Two of the four rotors on a 45 g toy quadcopter turn anticlockwise seen from above, and need 400,000 of these propellers a year. Each is pushed by hand onto a plain 1.0 mm shaft that stands 6.5 mm above the motor's face, and gives 0.11 N in hover at 15,500 rpm and about 0.17 N at 19,300 rpm, for no more than 0.85 mN·m. Around the shaft, a fixed ring reaches 0.9 mm above that face and a collar with a 5.4 mm opening reaches 2.0 mm; a guard comes within 32.5 mm of the axis 4.6 mm above that face, and nothing may rise more than 10.8 mm above the face. Owners must be able to tell it from the clockwise propeller by touch or eye: its arm carries one raised dot, the other kind's arm two.

Low torque asks for a slim, twisted blade. I take two blades on a 55 mm circle, 7.2 mm wide in plan at most, set from 30° at the axis to 11° at the tip. The section is hollow underneath, with a round nose and a trailing edge bevelled to about 0.25 mm. It is roughly 0.8 mm thick near the hub and 0.7 at the tip; thinner would fly better, but I keep to a wall that fills reliably.

PP bends in a crash instead of snapping, and moulds hub and blades in one shot. The hub is 4.2 mm across and starts 0.9 mm above the fixed ring, inside the collar's opening. Its bore has three flats, 0.1 mm tight on the shaft, so only narrow strips have to yield when a hand presses it on. A shoulder stops the shaft after 4.3 mm of grip. One dot under each blade matches the arm.

CAD program (FreeCAD, mm):

```python
"""Propeller CCW. The shaft's axis is z; z = 0 is the ground under the toy's feet, and the motor's face lies at MOTOR_TOP."""

import math
import FreeCAD as App
import Part
from FreeCAD import Vector

DRAFT = 1.0
SHAFT_D = 1.0
SHAFT_OUT = 6.5
MOTOR_TOP = 29.2
SHAFT_GRIP = 0.1
DOTS, DOT_D, DOT_HIGH, DOT_PITCH = {1: 1, -1: 2}, 1.3, 0.35, 2.4  # their number, by spin
BLADE_DOT_AT = 5
PROP_R, HUB_R, HUB_Z, HUB_TOP, HUB_EYE, BLADE_Z = 27.5, 2.1, 31, 36.3, 0.7, 33.6
ROOT_SLOPE, TIP_SLOPE = math.tan(math.radians(30)), math.tan(math.radians(11))
BLADE_PLAN = [(1, 1.6), (12, 4.7), (PROP_R, 4.3), (PROP_R, 0)]
AEROFOIL = [(0, 0, 0), (0, 0, 0.7), (0.25, 1.5, 0.5), (0.65, 1.3, 0.5), (0.89, 0.45, 0.47), (1, 0, 0.16)]
BLADE_ROOT_T, BLADE_TIP_T, BLADE_CAMBER, BLADE_SECTIONS = 0.9, 0.72, 0.055, 13
LEAN = math.tan(math.radians(DRAFT))


def turned(*outline):
    """A body turned about z from (radius, z) corners."""
    corners = [Vector(r, 0, z) for r, z in (*outline, outline[0])]
    return Part.Face(Part.makePolygon(corners)).revolve(Vector(0, 0, 0), Vector(0, 0, 1), 360)


def boss(d, tip, root):
    return turned((0, tip), (d / 2, tip), (d / 2 + LEAN * abs(root - tip), root), (0, root))


def blade_slope(radius):
    return ROOT_SLOPE + (TIP_SLOPE - ROOT_SLOPE) * radius / PROP_R


def blade_rows():
    """Radius and half width of each blade section."""
    shares = [0.97 * k / (BLADE_SECTIONS - 1) for k in range(BLADE_SECTIONS)]
    return [[sum(math.comb(3, n) * u**n * (1 - u) ** (3 - n) * point[i] for n, point in enumerate(BLADE_PLAN)) for i in (0, 1)] for u in shares]


def blade_line(radius, half, side):
    """Control points of a section's back (side 1), mean line (0) or face (-1), from nose to trailing edge."""
    thick = BLADE_ROOT_T + (BLADE_TIP_T - BLADE_ROOT_T) * radius / PROP_R
    return [Vector(radius, half * (1 - 2 * share), BLADE_Z + blade_slope(radius) * half * (1 - 2 * share) + 2 * half * BLADE_CAMBER * camber + side * thick * off) for share, camber, off in AEROFOIL]


def blade_section(radius, half):
    """Closed outline of a section: one smooth curve round the nose, and a blunt trailing edge."""
    (*back, back_edge), (*face, face_edge) = blade_line(radius, half, 1), blade_line(radius, half, -1)
    skin = Part.BSplineCurve()
    # the nose lies midway between the second points of face and back
    skin.buildFromPolesMultsKnots(face[:0:-1] + back[1:], [5, 3, 5], [0.0, 1.0, 2.0], False, 4)
    tail = Part.makePolygon([back[-1], back_edge, face_edge, face[-1]])
    return Part.Wire([skin.toShape()] + tail.Edges)


def propeller(dots):
    """Turns anticlockwise seen from above: the leading edge is the high one."""
    blade = Part.makeLoft([blade_section(radius, half) for radius, half in blade_rows()], True, False, False, 8)
    dot = boss(DOT_D, BLADE_Z - 0.25 - DOT_HIGH, BLADE_Z + 0.3)
    blade = blade.multiFuse([dot.translated(Vector(BLADE_DOT_AT + k * DOT_PITCH, 0, 0)) for k in range(dots)])

    hub = turned((0, HUB_Z), (HUB_R - 0.1, HUB_Z), (HUB_R, BLADE_Z - 1.4), (HUB_R, BLADE_Z + 1.5), (HUB_R - 0.05, HUB_TOP - 0.3), (HUB_R - 0.35, HUB_TOP), (0, HUB_TOP))
    prop = hub.multiFuse([blade, blade.rotated(Vector(0, 0, 0), Vector(0, 0, 1), 180)])

    # bore for the 1 mm motor shaft; three flats are its crush ribs
    depth = MOTOR_TOP + SHAFT_OUT - HUB_Z
    corner_r = (SHAFT_D - SHAFT_GRIP) / 2 / math.cos(math.pi / 3)
    corners = [Vector(corner_r * math.cos(2 * math.pi * k / 3), corner_r * math.sin(2 * math.pi * k / 3), HUB_Z) for k in range(3)]
    flats = Part.Face(Part.makePolygon(corners + corners[:1])).extrude(Vector(0, 0, depth))
    bore = Part.makeCylinder(SHAFT_D / 2 + 0.02, depth, Vector(0, 0, HUB_Z)).common(flats)
    prop = prop.cut(bore)

    # lead-in, and the eye whose shoulder stops the shaft
    eye = turned((0, HUB_Z), (SHAFT_D / 2 + 0.2, HUB_Z), (HUB_EYE / 2, HUB_Z + 0.4), (HUB_EYE / 2, HUB_TOP), (0, HUB_TOP))
    return prop.cut(eye).removeSplitter()


result = propeller(DOTS[1])
Part.show(result)
```
